The head of a bench chromatography instrument overhangs its pump tower to the left, and inside the tower's front a tie is needed that holds the deck down and joins it to the front column and the side panel. From the tower's front right corner on the bench (x right, y back, z up, mm), the column's two ribs end at y=28 (M4 at x=-119 and -15.5, z=200 and 258), the deck's underside lies at z=385 (M4 from above at x=-92 and -26, y=62) and its front leaf leans back above it to y=53, short of these screws, while the side panel's upper edge stands at x=-12.5 (M4 from the right at y=42, z=299). The tower wall limits it at x=-123.5, the wall's flange under the deck at x=-105 from y=32 back, and the screen's housing at y=27; the deck pulls upward with 70 N near x=-26, solvent vapour is about, and 800 are needed a year.

Three neighbours meet here at right angles, which one bent sheet can join: 1.5 mm DC01 steel, laser-cut and zinc-plated.

The main plate lies flat on the column's ribs with four clearance holes. The deck pulls 33 mm behind it, 70 N x 33 mm = 2.3 Nm, and how far the sheet gives is to be tested. Its left edge stops 0.2 mm short of the tower wall.

At the top it turns back under the deck as far as y=72. That puts the screws at y=62 behind the deck's leaning leaf: an 8 mm screw head starts at y=58, 5 mm clear of the leaf, and a driver comes straight down onto it. On the right a tab 22 mm high turns back to meet the side panel. Below the tab the plate stays flat and wider, to cover the right rib.

Tab and top flange carry clinch nuts, as the sheet alone would give M4 only two turns of thread.

CAD program (build123d, mm):

```python
"""Tower brace."""

from build123d import *

X, Y, Z = Vector(1, 0, 0), Vector(0, 1, 0), Vector(0, 0, 1)
CUT = Mode.SUBTRACT
T = 1.5  # sheet thickness and inside bend radius
BEND = 2 * T
DEPTH = 393
TOWER_W = 125
HEAD_W = 342
FRONT_D = 28
BASE_Z = 15
DECK_Z = 385
FLOOR_Z = BASE_Z + T
WALL_X = -TOWER_W + T
FRONT_RIBS, BRACE_X = (WALL_X + 4.5, -15.5), -12.5  # screw ribs of the tower front; where brace and side panel meet
PAN_T = 2
PAN_Z = FLOOR_Z + PAN_T
M4_CLEAR = 4.5
CLINCH_HOLE = 5.4
GROOVE_D = 5
GROOVE_PITCH = 28
GROOVES = [319 + GROOVE_PITCH * i for i in range(5)]
TRAY_X = -228
TRAY_W = 198
TRAY_H = 43
RUNNER_T = 6
TRAY = Pos(TRAY_X, 0, FLOOR_Z + RUNNER_T)
RUNNER_SCREWS = (-150, 150)
RUNNERS = [Location((TRAY_X + s * (TRAY_W / 2 - 10), 206, FLOOR_Z), (0, 0, 90 - 90 * s)) for s in (1, -1)]
RACK_X = -211
RACK_Y = 78
RACK_PITCH = 111
WELL_PITCH = 19.5
WELLS = (7, 5)
RACK_TAG_Z = 106
LINER_T = 2
RACKS = [Pos(RACK_X, RACK_Y + RACK_PITCH * i, FLOOR_Z + RUNNER_T + T + LINER_T) for i in range(3)]
OVERTRAVEL = 3
X_TRAVEL, Y_TRAVEL = (WELLS[0] - 1) * WELL_PITCH + 2 * OVERTRAVEL, 2 * RACK_PITCH + (WELLS[1] - 1) * WELL_PITCH + 2 * OVERTRAVEL
GUIDE_H = 13
BEAM_Z = 333.5
BEAM_W = 40
BEAM_T = 3
NOZZLE_AT = (4, -20, -48)
CARRIAGE_H = 27
BEAM_Y = RACK_Y - 2 * WELL_PITCH - OVERTRAVEL + Y_TRAVEL - NOZZLE_AT[1]
CARRIAGE = Pos(RACK_X + X_TRAVEL / 2 - NOZZLE_AT[0], BEAM_Y, BEAM_Z - GUIDE_H - CARRIAGE_H / 2)
Y_SCREW_X = -178
Y_MOTOR_Y = 359
HUB_W = 85
HUB = Plane((0, 359, 368), x_dir=Y, z_dir=X).location


def spots(way, *points):
    """Places on a face that looks along way."""
    return [Plane(p, z_dir=way).location for p in points]


def seat(point, way, across):
    return Plane(point, x_dir=across, z_dir=way).location


def grid(w, h, z=0):
    return [Pos(x, y, z) for x in sorted({-w / 2, w / 2}) for y in sorted({-h / 2, h / 2})]


def on(place, places):
    return [place * p for p in places]


def behind(places, grip=T):
    """The same places on the far side of a wall."""
    return [p * Location((0, 0, -grip), (180, 0, 0)) for p in places]


X_RAIL, X_BLOCK = (seat((CARRIAGE.position.X - s, BEAM_Y, BEAM_Z), -Z, X) for s in (X_TRAVEL / 2, 0))
Y_RAIL, Y_BLOCK = (seat((-TOWER_W, BEAM_Y - s, 358), -X, Y) for s in (Y_TRAVEL / 2, 0))
SUPPLY, MIXER = Pos(-265, 230, DECK_Z + T), Pos(-45, 135, PAN_Z)
DETECTOR, AIR_PUMP, RELIEF = (seat((WALL_X, y, z), X, Y) for y, z in ((315, 200), (110, 200), (120, 95)))
READER = seat((-TOWER_W, RACKS[1].position.Y, RACKS[1].position.Z + RACK_TAG_Z), -X, Y)
HOMES = [seat((X_BLOCK.position.X - 8, BEAM_Y + BEAM_W / 2 + BEAM_T, BEAM_Z - 12), -Y, X), seat((Y_SCREW_X - 43, BEAM_Y + 15, BEAM_Z + BEAM_T + 9), -Z, X)]
SUPPLY_HOLES = grid(50, 150)
UNIT_HOLES = {"mixer": grid(0, 24), "detector": grid(90, 70), "air pump": grid(40, 0), "relief": grid(36, 0),
              "reader": grid(260, 0), "x rail": grid(125, 0), "y rail": [Pos(x, 0) for x in (-150, 0, 150)], "x home": grid(12, 0), "y home": grid(12, 0)}
M4X8 = {
    "side top": spots(X, (BRACE_X + T, 42, 299)),
    "brace": spots(Y, *[(x, FRONT_D + T, z) for x in FRONT_RIBS for z in (200, 258)]),
    "brace top": spots(Z, *[(x, 62, DECK_Z + T) for x in (-92, -26)]),
    "rail low": spots(X, *[(-GROOVE_D, y, GROOVES[0]) for y in (35, 380)]),
    "rail top": spots(X, *[(-GROOVE_D, y, 458) for y in (95, 380)]),
    "wall foot": spots(Z, *[(-113, y, FLOOR_Z + T) for y in (50, 170, 355)]),
    "wall top": spots(Z, *[(-113, y, DECK_Z + T) for y in (90, 220, 370)]),
    "back base": spots(Y, *[(x, DEPTH, 26) for x in (-115, -75, -35)]),
    "back side": spots(Y, *[(-12, DEPTH, z) for z in (100, 260)]),
    "back wall": spots(Y, *[(-113, DEPTH, z) for z in (100, 320)]),
    "back deck": spots(Y, *[(x, DEPTH, 375) for x in (-320, -30)]),
    "back hood": spots(Y, *[(x, DEPTH, 457) for x in (-320, -30)]),
    "hood": spots(-X, *[(-HEAD_W, y, 397) for y in (70, 365)]),
    "bracket": spots(Z, *[(Y_SCREW_X + x, Y_MOTOR_Y - 13, DECK_Z + T) for x in (-26, 26)]),
    "hub": on(HUB, spots(X, (HUB_W / 2 - 0.1, -63, 12))),
    "front": spots(-X, *[(-TOWER_W, 17, z) for z in (175, 270)]),
    **{key: behind(on(place, UNIT_HOLES[key]), {"x rail": BEAM_T, "x home": BEAM_T, "mixer": T + PAN_T}.get(key, T))
       for key, place in zip(UNIT_HOLES, (MIXER, DETECTOR, AIR_PUMP, RELIEF, READER, X_RAIL, Y_RAIL, *HOMES))},
}
NUTTED = {"Base": {"side": 3, "wall foot": 3, "back base": 3}, "Tower wall": {"wall top": 3, "back wall": 3}, "Side panel": {"back side": 3},
          "Deck": {"rail low": 4, "back deck": 3, "hood": 3}, "Hood": {"rail top": 4, "back hood": 3}, "Motor bracket": {"bracket": 3},
          "Tower brace": {"side top": 3, "brace top": 3}, "Tray": {"grip": 4.1}, "Hub plate": {"hub": 4.05}}
M4X6 = {"trim": spots(-Z, *[(x, 13, BASE_Z) for x in (-280, -190)]), "side": spots(X, *[(0, y, 26) for y in (44, 91, 236, 378)]),
        "runners": behind([r * Pos(0, y) for r in RUNNERS for y in RUNNER_SCREWS]),
        "hub plate": spots(X, *[(T, HUB.position.Y, z) for z in (GROOVES[1], GROOVES[3])]),
        "supply": behind(on(SUPPLY, SUPPLY_HOLES)), "grip": on(TRAY, spots(Y, *[(x, T + 2.6, TRAY_H - 7) for x in (-40, 40)]))}
CLINCH = {sheet: [p for key, grip in keys.items() for p in behind((M4X8 | M4X6)[key], grip)] for sheet, keys in NUTTED.items()}


def rods(places, d, start, end, mode=Mode.ADD):
    with Locations(*[p * Pos(0, 0, (start + end) / 2) for p in places]):
        Cylinder(d / 2, abs(end - start), mode=mode)


def pierce(places, d):
    rods(places, d, -5, 5, CUT)


def prism(plane, points, start, end, mode=Mode.ADD):
    """An outline of (u, v) or (u, v, corner radius), extruded along the plane's normal."""
    extrude(plane.offset(start) * outline(points), end - start, dir=plane.z_dir, mode=mode)


def outline(points):
    with BuildSketch() as sketch:
        with BuildLine():
            Polyline([p[:2] for p in points], close=True)
        make_face()
        for u, v, r in (p for p in points if len(p) == 3):
            fillet(sketch.vertices().sort_by_distance((u, v, 0))[0], r)
    return sketch.sketch


def flange(a, b, out, up, leg, angle=90, t=T):
    """A bend and its leg on a sheet's edge from a to b, which lie on the inner face."""
    with BuildSketch(Plane(a, x_dir=out, z_dir=out.cross(up))) as section:
        with BuildLine():
            bend = JernArc((0, 0), (1, 0), t, angle)
            PolarLine(bend @ 1, leg, angle)
            offset(amount=t, side=Side.RIGHT)
        make_face()
    extrude(section.sketch, (Vector(b) - Vector(a)).length, dir=Vector(b) - Vector(a))


x0, x1, y, top = WALL_X + 0.2, BRACE_X - BEND, FRONT_D + T, DECK_Z - BEND
with BuildPart() as part:
    prism(Plane.XZ, [(x0, 190), (-8, 190), (-8, 276), (x1, 276), (x1, top), (x0, top)], -y, -FRONT_D)
    flange((x1, y, 288), (x1, y, 310), X, Y, 21)
    flange((-100, y, top), (x1 - 3, y, top), Z, Y, 41)
    pierce(CLINCH["Tower brace"], CLINCH_HOLE)
    pierce(M4X8["brace"], M4_CLEAR)

result = part.part
```
